This part ties the front bearing block of a die bonder's tool arm to the rocker behind it, while a 3 mm steel spindle turns freely inside. The rocker's front face is the datum: the block's rear face must stand 29.5 mm ahead of it, and both have a 7.02 mm bore in line, 8 mm long in the block and 17 mm in the rocker, of which a ball bearing fills the far 2.2 mm in each. A 20 N knock on the tool puts 40 N on a stop 6.3 mm beside the axis, which twists the joint with 0.25 N m and bends it less, and the touchdown signal, 2 mA at 12 V, passes through from block to rocker; 100 are needed a year, for indoor use.

The two spindle bearings sit in separate pieces, and this sleeve has to keep them in line and at a fixed distance. A turned tube with a spigot at each end does that: the 9 mm shoulders set the 29.5 mm, and the spigots set the line.

The spigots are 7.05 mm, a press fit of 0.03 mm in either bore. That needs no screws, and the tight metal contact carries the signal, so the ends are kept free of anodising. The front spigot is 4.8 mm long and stops 1 mm short of the bearing. The rocker's deeper bore takes 12 mm.

The 4 mm bore leaves 0.5 mm round the spindle. It is drilled half way from each end, and a slight step in the middle does no harm.

Strength is no concern: even as bending, 0.25 N m would give only about 8 MPa in the spigot. 6061 keeps the arm light, and the tube is still over 20 times as stiff in bending as the spindle.

The part in CadQuery (millimetres):

```python
"""Arm sleeve. Its spigots are pressed into the bearing seats of contact block and rocker; z = 0 is the front shoulder."""

import cadquery as cq

BEARING_683_OUTSIDE = 7
SEAT_BOND = 0.02
ROCKER_Y = (47, 92)
CONTACT_BLOCK_Y = (9.5, 17.5)
SLEEVE_D = 9
SLEEVE_BORE = 4
SLEEVE_SPIGOTS = (4.8, 12)
SLEEVE_PRESS = 0.03


length, (front, rear) = ROCKER_Y[0] - CONTACT_BLOCK_Y[1], SLEEVE_SPIGOTS
bore, spigot, outside = SLEEVE_BORE / 2, (BEARING_683_OUTSIDE + SEAT_BOND + SLEEVE_PRESS) / 2, SLEEVE_D / 2
sleeve = (
    cq.Workplane("XZ")
    .polyline([(bore, -front), (spigot - 0.2, -front), (spigot, 0.5 - front), (spigot, 0), (outside, 0), (outside, length), (spigot, length),
               (spigot, length + rear - 0.5), (spigot - 0.2, length + rear), (bore, length + rear)])
    .close()
    .revolve(360, (0, 0, 0), (0, 1, 0))
)

result = sleeve
```
